The foot of a pedestal that carries a robot arm on top of a sheet-metal cabinet.

- Datum: pedestal axis, on the cabinet's roof.
- Below: 2 mm roof sheet, then a 12 mm steel frame plate, 236 x 430, that takes the load. Eight M12 x 30 screws come up through both, at x = ±92 and y = ±40 and ±115.
- Above: a rectangular tube, 150 x 300 with 5 mm walls, welded on centrally.
- A coiled air tube, 60 mm across, stretches up through the middle and leans as it does. The arm's cable, 11 mm thick, rises beside it at x = -40, y = -76. The frame plate's opening for both is 136 x 200.
- Load: 600 N m from the arm, in any direction.
- Room: the roof is 300 wide and runs from y = -263 to 227.
- Visible, wiped wet. 40 a year.

The sole passes 600 N m from a tube's walls to eight screws that stand outside them, so it works as a thick plate. Across the narrow way, a row of four screws takes 600 / 0.184 = 3.3 kN.

It is 20 mm thick. The screws reach 30 - 12 - 2 = 16 mm into it, more than their diameter, and tapping the plate itself saves eight loose nuts.

The opening repeats the frame plate's 136 x 200, with 20 mm corners, so the coil meets no step. The tube is 140 wide inside, so its walls still stand wholly on metal.

At 280 x 444 the sole covers the whole frame plate and stays on the roof.

It is plasma cut from 304, which welds to the tube without trouble, then drilled and tapped. Black paint goes on after welding.

The part in build123d (millimetres):

```python
"""Sole."""

from dataclasses import dataclass
from build123d import *

FRAME_BOLT_X = 92
FRAME_BOLT_Y = (-115, -40, 40, 115)
FRAME_WAY = (136, 200)
SOLE_W, SOLE_L, SOLE_T = 280, 444, 20
PITCH = {3: 0.5, 4: 0.7, 5: 0.8, 6: 1, 8: 1.25, 10: 1.5, 12: 1.75, 16: 2}
Z = Vector(0, 0, 1)


@dataclass(frozen=True)
class Bore:
    """A drilled hole. With a pitch it is tapped and d is the thread; a blind thread's drill goes on past it."""
    at: Vector
    along: Vector
    d: float
    depth: float
    pitch: float = 0
    blind: bool = False
    sink: float = 0
    ream: bool = False

    core = property(lambda b: round((b.d - b.pitch - 0.2 * b.ream) * 20) / 20)
    drilled = property(lambda b: b.depth + (2.5 * b.pitch + 0.5 * b.ream) * b.blind)
    point = property(lambda b: 0.3 * b.core * b.blind)


def tapped(at, along, m, depth, blind=False):
    return Bore(Vector(at), Vector(along), m, depth, PITCH[m], blind)


def drill(bores):
    """Cuts the holes from the part that is being built."""
    tools = []
    for b in bores:
        r, lead = b.d / 2, 1 if b.sink else 0.5
        mouth = [(b.sink / 2 + lead, -lead), (r, b.sink / 2 - r)] if b.sink else [(r, -lead)]
        end = [(b.core / 2, b.depth), (b.core / 2, b.drilled)] if b.blind else []
        outline = [(0, -lead), *mouth, (r, b.depth), *end, (0, b.drilled + b.point)]
        tools.append(Plane(b.at, z_dir=b.along) * Solid.revolve(Face(Wire.make_polygon([(x, 0, z) for x, z in outline])), 360, Axis.Z))
    add(tools, mode=Mode.SUBTRACT)


FRAME_BOLTS = [(k * FRAME_BOLT_X, y) for k in (-1, 1) for y in FRAME_BOLT_Y]


def sole_bores():
    return [tapped((x, y, 0), Z, 12, SOLE_T) for x, y in FRAME_BOLTS]


with BuildPart() as sole:
    with BuildSketch():
        RectangleRounded(SOLE_W, SOLE_L, 10)
        RectangleRounded(*FRAME_WAY, 20, mode=Mode.SUBTRACT)
    extrude(amount=SOLE_T)
    drill(sole_bores())

result = sole.part
```
